Two flat plates form the body of a 3.5 inch quadcopter, and four of these hold them apart.
- Gap between the plates: 21 mm.
- An M2 screw enters each end along the axis, 5 mm deep at the top and 4.5 mm at the bottom.
- Printed sleeves slip over it by hand; their bore is 3.8 mm.
- A hard landing presses each front one with 32 N along its length. A blow on the nose can bring 25 N sideways at mid-length.
- The aircraft is weighed in grams, and flies in dry halls.
- 600 a year.

The sleeves and plates settle the outside: 3.5 mm diameter, which leaves 0.15 mm a side in the bore, and 21 mm length. I turn it from 6061-T6 bar, with a 0.2 mm chamfer at each end to start the sleeves.

Each end is tapped M2 for 6 mm, so neither screw runs out of thread. The 1.6 mm tapping drill goes 12 mm deep from both ends and so meets in the middle. That takes out weight and lets the chips of the tap fall through.

The bore costs little strength. With 25 N at mid-length and free ends, the moment is 25 x 21 / 4 = 131 N mm. On 4.0 mm³ that is 33 MPa, against a yield of about 276.

The model, in OpenSCAD:

```openscad
// Body post.

$fn = 96;
eps = 0.01;

BODY_H = 21;  // between the plates
M2 = 2;
M2_PITCH = 0.4;
POST_D = 3.5;
POST_THREAD = 6;
POST_DRILLED = 12;  // drilled on past the thread for lightness
POST_EDGE = 0.2;
length = BODY_H;

module rod() {
    r = POST_D / 2;
    rotate_extrude()
        polygon([
            [0, 0],
            [r - POST_EDGE, 0],
            [r, POST_EDGE],
            [r, length - POST_EDGE],
            [r - POST_EDGE, length],
            [0, length]
        ]);
}

// Threaded hole going up from z = 0
module threaded_hole() {
    translate([0, 0, -eps]) {
        cylinder(r = M2 / 2, h = POST_THREAD + eps);
        cylinder(r = (M2 - M2_PITCH) / 2, h = POST_DRILLED + eps);
    }
}

difference() {
    rod();
    translate([0, 0, length]) mirror([0, 0, 1]) threaded_hole();
    threaded_hole();
}
```
